Servo motor shaft, 10,000 a year. Datum: the pinion's shoulder z = 0, drive end plus.

- Drive end: 24 k6 x 50, key 8 x 7 x 40, M8 end thread; shoulder 30.
- Oil seal, 30 mm lip, z = -2 to -9.
- Bearing bore 30, z = -14 to -27, slid on from the drive end.
- Rotor core: bore 24 js10, z = -52 to -122, pressed on from the rear.
- Brake hub: bore 18, z = -166 to -204, key 6 x 6 x 20, 14 N m.
- Shim, then bearing bore 17, z = -205 to -217, and a KM3 nut (M17 x 1) that must clamp hub, shim and bearing together.
- Resolver rotor: bore 12, z = -224.5 to -243.5, on a tolerance ring 0.75 thick, 10 wide.

Loads: 730 N across at z = 25, 30 N m peak, 3000 rpm. A fitter must be able to turn it from the rear.

The loads are mild. The rear bearing takes 174 N, which bends the 24 mm core seat with 174 x 159 mm, or 20 MPa. So the fits set the diameters, and C45 is enough. It also hardens by induction, which the seal's track needs.

It is turned from 35 mm bar, the collar's diameter, and is 295 long. The steps fall from the collar both ways, so each part slides on from its own end. The seal track is 29.96, so the front bearing passes without scratching it. The core seat is knurled at 24.08; with a js10 bore the core is 0.03 to 0.13 tight.

The hub's seat ends at z = -202, 2 mm short of the hub's end. So the nut's force goes through bearing, shim and hub into the shoulder at z = -166, and not into the shaft's own step.

Relief grooves let the wheel reach the ground shoulders. A 6 mm hexagon socket in the tail turns the shaft by hand.

CAD program (build123d, mm):

```python
"""Shaft. z = 0 is the mounting face, and the pinion's shoulder. The core's seat is knurled; journals and seal track are ground."""

import math
from build123d import *

FLANGE_L = 22
HOUSING_L = 153
Z_HOUSING = -FLANGE_L
Z_REAR = Z_HOUSING - HOUSING_L
LEAD = 0.5  # lead-in chamfers
EDGE = 0.2  # broken edges
FRONT_BEARING = (30, 55, 13, 7.1, 11)  # 6006, floats
REAR_BEARING = (17, 40, 12, 6.7, 8)  # 6203, locates the shaft: both of its rings are clamped
SEAT_GRIP = 0.01  # a k5 or k6 seat over its nominal size
SEAL_TRACK_D, SEAL_TRACK_L = 29.96, 12  # the front bearing passes over it without a scratch
BEARING_SHIM = (17, 24, 1)  # DIN 988, picked by thickness: between brake hub and rear bearing, it sets the brake's gap within 0.05
Z_FRONT_BEARING = -27
NUT_THREAD = (17, 1)
BRAKE_SEAT = -25
REAR_BEARING_SEAT = -42
RESOLVER_SEAT = -49
SHEET = 0.35
SHEETS = 200
STACK = SHEET * SHEETS
Z_STACK = -52  # its front face
Z_STACK_END = Z_STACK - STACK
CORE_BORE = 24
CORE_GRIP = 0.08
SHAFT_END_D, SHAFT_END_L = 24, 50  # DIN 748, k6, with its shoulder in the plane of the mounting face
COLLAR_D, COLLAR_L, CORE_STOP_D, WAIST_D = 35, 3, 28, 22
RELIEF_W, RELIEF_DEEP = 1.5, 0.25  # at the ground shoulders
HUB_SEAT_D, HUB_PLAY, HUB_OVERHANG = 18, 0.02, 2  # the hub reaches past its seat, so that the nut clamps it
DRIVE_KEY, HUB_KEY = (8, 7, 40, 4), (6, 6, 20, 3.5)  # DIN 6885 A: width, height, length, depth in the shaft
KEY_GRIP = 0.03  # P9 keyways: one cutter finishes both flanks, and its offset is set by a gauge
END_THREAD = (8, 19)  # DIN 332 centre hole
SOCKET_AF, SOCKET_L = 6, 6  # for turning the axis by hand
RING_T, RING_L = 0.75, 10  # tolerance ring
BRAKE_L = 34
Z_BRAKE = Z_REAR + BRAKE_SEAT
Z_HUB = Z_BRAKE + BRAKE_L
RESOLVER_L = 20
RESOLVER_SHAFT_D = 12
Z_REAR_BEARING = Z_REAR + REAR_BEARING_SEAT
Z_RESOLVER = Z_REAR + RESOLVER_SEAT
Z_SHAFT_TAIL = Z_RESOLVER - RESOLVER_L - 1
TAP_DRILLS = {3: 2.5, 4: 3.3, 5: 4.2, 8: 6.8}
RUN_OUTS = {3: 0.9, 4: 2, 5: 2.4, 8: 3.8}  # drilled beyond the thread
DRILL_POINT = 140
ON_TOP = (Align.CENTER, Align.CENTER, Align.MAX)


def tan(degrees):
    return math.tan(math.radians(degrees))


def outline(points, plane=Plane.XY):
    """A polygon on the plane; a third number rounds that corner."""
    area = sum(a[0] * b[1] - b[0] * a[1] for a, b in zip(points, points[1:] + points[:1]))
    with BuildSketch(plane) as shape:
        Polygon(*[p[:2] for p in (points if area > 0 else points[::-1])], align=None)
        for p in points:
            if len(p) == 3:
                fillet(shape.vertices().sort_by_distance((p[0], p[1], 0))[0], p[2])
    return shape.sketch


def section(points):
    """Half a section about z, from (radius, z) corners."""
    return outline(points, Plane.XZ)


def ring(bore, outside, z0, z1):
    return section([(bore / 2, z0), (outside / 2, z0), (outside / 2, z1), (bore / 2, z1)])


def drill_depth(thread, deep):
    return deep + RUN_OUTS[thread]


def tapped_hole(thread, deep):
    """A blind thread from z = 0 down, with the tap drill's run-out and point."""
    core, floor = TAP_DRILLS[thread] / 2, -drill_depth(thread, deep)
    with BuildPart() as hole:
        revolve(section([(0, 1), (thread / 2, 1), (thread / 2, -deep), (core, -deep), (core, floor), (0, floor - core / tan(DRILL_POINT / 2))]), Axis.Z)
    return hole.part


Z_HUB_TAIL = Z_REAR_BEARING + REAR_BEARING[2] + BEARING_SHIM[2]
Z_REAR_SHOULDER = Z_HUB_TAIL + HUB_OVERHANG
Z_NUT_THREAD, Z_RESOLVER_ROTOR = Z_REAR_BEARING - 0.5, Z_RESOLVER - 0.5
Z_RING = Z_RESOLVER_ROTOR - 4
SHAFT_STEPS = {
    "drive end": (SHAFT_END_D + SEAT_GRIP, 0, LEAD), "seal track": (SEAL_TRACK_D, -SEAL_TRACK_L, LEAD), "front journal": (FRONT_BEARING[0] + SEAT_GRIP, Z_FRONT_BEARING, LEAD),
    "collar": (COLLAR_D, Z_FRONT_BEARING - COLLAR_L, EDGE), "core stop": (CORE_STOP_D, Z_STACK, EDGE), "core seat": (CORE_BORE + CORE_GRIP, Z_STACK_END - 2, LEAD),
    "waist": (WAIST_D, Z_HUB, EDGE), "hub seat": (HUB_SEAT_D - HUB_PLAY, Z_REAR_SHOULDER, 0.3), "rear journal": (REAR_BEARING[0] + SEAT_GRIP, Z_REAR_BEARING, 0),
    "thread": (NUT_THREAD[0], Z_RESOLVER_ROTOR, LEAD), "resolver seat": (RESOLVER_SHAFT_D - 0.04, Z_SHAFT_TAIL, LEAD)}
SHAFT_GROOVES = [(SHAFT_END_D - 2 * RELIEF_DEEP, RELIEF_W, RELIEF_W), (FRONT_BEARING[0] - 2 * RELIEF_DEEP, Z_FRONT_BEARING + RELIEF_W, RELIEF_W),
                 (HUB_SEAT_D - 2 * RELIEF_DEEP, Z_HUB, RELIEF_W), (REAR_BEARING[0] - 2 * RELIEF_DEEP, Z_REAR_SHOULDER, RELIEF_W),
                 (NUT_THREAD[0] - 1.5 * NUT_THREAD[1], Z_NUT_THREAD + 2 * NUT_THREAD[1], 2 * NUT_THREAD[1]), (RESOLVER_SHAFT_D - 2 * RING_T, Z_RING + 0.1, RING_L + 0.2)]
KEYWAYS = [(DRIVE_KEY, SHAFT_END_D, SHAFT_END_L / 2), (HUB_KEY, HUB_SEAT_D - HUB_PLAY, (Z_HUB + Z_REAR_SHOULDER) / 2)]
CENTRE_D = (10, 8)  # mouths of the 60 degree centres, drive end and tail
SOCKET_PILOT, SOCKET_PILOT_L = SOCKET_AF + 0.1, SOCKET_L + 3


def keyway_floor(key, d, z):
    return Plane((0, d / 2 - key[3], z), x_dir=(0, 0, 1), z_dir=(0, 1, 0))


def shaft_profile():
    """Corners (radius, z) from the drive end to the tail, with a lead-in on each step."""
    points, start, before, steps = [], SHAFT_END_L, 0, list(SHAFT_STEPS.values())
    for (d, end, edge), (after, *_) in zip(steps, steps[1:] + [(0,)]):
        lead = min(edge, (d - before) / 2)
        points += [(d / 2 - lead, start), (d / 2, start - 2 * lead)] if d > before else [(d / 2, start)]
        points += [(d / 2, end + edge), (d / 2 - edge, end)] if d > after else [(d / 2, end)]
        start, before = end, d
    return [p for p, q in zip(points, [None] + points) if q is None or math.dist(p, q) > 0.001]


with BuildPart() as shaft:
    revolve(section([(0, SHAFT_END_L), *shaft_profile(), (0, Z_SHAFT_TAIL)]), Axis.Z)
    for floor, flank, wide in SHAFT_GROOVES:
        revolve(ring(floor, COLLAR_D, flank, flank - wide), Axis.Z, mode=Mode.SUBTRACT)
    for key, d, z in KEYWAYS:
        with BuildSketch(keyway_floor(key, d, z)):
            SlotOverall(key[2], key[0] - KEY_GRIP)
        extrude(amount=key[1], mode=Mode.SUBTRACT)
    with Locations((0, 0, SHAFT_END_L)):
        add(tapped_hole(*END_THREAD), mode=Mode.SUBTRACT)
        Cone(0, CENTRE_D[0] / 2, CENTRE_D[0] / 2 / tan(30), align=ON_TOP, mode=Mode.SUBTRACT)
    floor = Z_SHAFT_TAIL + SOCKET_PILOT_L
    revolve(section([(0, Z_SHAFT_TAIL), (CENTRE_D[1] / 2, Z_SHAFT_TAIL), (SOCKET_PILOT / 2, Z_SHAFT_TAIL + (CENTRE_D[1] - SOCKET_PILOT) / 2 / tan(30)),
                     (SOCKET_PILOT / 2, floor), (0, floor + SOCKET_PILOT / 2 / tan(DRILL_POINT / 2))]), Axis.Z, mode=Mode.SUBTRACT)
    with BuildSketch(Plane.XY.offset(Z_SHAFT_TAIL)):
        RegularPolygon(SOCKET_AF / 2, 6, major_radius=False)
    extrude(amount=SOCKET_L, mode=Mode.SUBTRACT)

result = shaft.part
```
